A sensor in the tip of a stacker's fork has a 3.5 mm lead that must reach an M8 port on the carriage. On the way it passes a fixed leg and its wheel, which move close by inside the fork. Protect the lead there. Datum: the fork's heel.

- The carriage plate reaches from the heel to 15.9 mm ahead of it, with an opening for the leg; in the side of that opening, a notch 8.6 mm deep and 8.9 mm high lies in line with the run.
- The leg ends 746 mm behind the heel; the sensor sits at 1,126 mm.
- Space between the fork's flange and the leg: 14 mm, of which 5 mm must stay free.
- A bar 8 mm thick fills the lower 40 mm of the flange for the first 250 mm and runs out at 600 mm; above it 22 mm are free, with a bend of 18 mm inside radius in the upper corner.
- Splinters and grit from pallets get in.
- 600 a year.

A straight steel tube is enough: it guards the lead on all sides and can be tacked to the flange. Mild steel tube of 5/16 inch, 7.94 mm outside with a 1.59 mm wall, is a stock size and only needs sawing, deburring and chamfering. Sawn square, the bore would end in sharp edges, and the lead bends over them and would chafe. Both ends of the bore therefore have a smooth chamfer of 0.5 mm.

It is as thick as the bar below it, so it takes no more of the gap, and 6 mm stay free beside the leg. The bore of 4.8 mm lets the 3.5 mm lead be pulled through with a bare end; an M8 plug does not pass, so it is wired on afterwards.

The length is 1,017 mm. The tube starts level with the carriage plate's front face, so the lead never touches the edge of the opening. It ends 1,001 mm behind the heel, well past leg and wheel, and leaves 125 mm of free lead to bend toward the sensor.

CAD program (FreeCAD, mm):

```python
"""Fork conduit. Takes the tip sensor's lead along the fork's inner flange, beside the leg and its roller.

Z runs toward the fork's tip from the carriage plate's front face, 15.88 ahead of the heel.
HEEL_Y, CARRIAGE_Y and CONDUIT_END count from the truck's steering axis.
"""

import FreeCAD as App
import Part
from FreeCAD import Vector

T16 = 15.88
HEEL_Y = 329
CONDUIT_D = 7.938
CONDUIT_WALL = 1.588
CONDUIT_END = 1330
CARRIAGE_Y = HEEL_Y - T16


conduit = Part.makeCylinder(CONDUIT_D / 2, CONDUIT_END - CARRIAGE_Y)
conduit = conduit.cut(Part.makeCylinder(CONDUIT_D / 2 - CONDUIT_WALL, CONDUIT_END - CARRIAGE_Y))
# the lead bends over both ends of the bore
bore_edges = [e for e in conduit.Edges if isinstance(e.Curve, Part.Circle) and e.Curve.Radius < CONDUIT_D / 2 - 1]
conduit = conduit.makeChamfer(0.5, bore_edges)

result = conduit
Part.show(result)
```
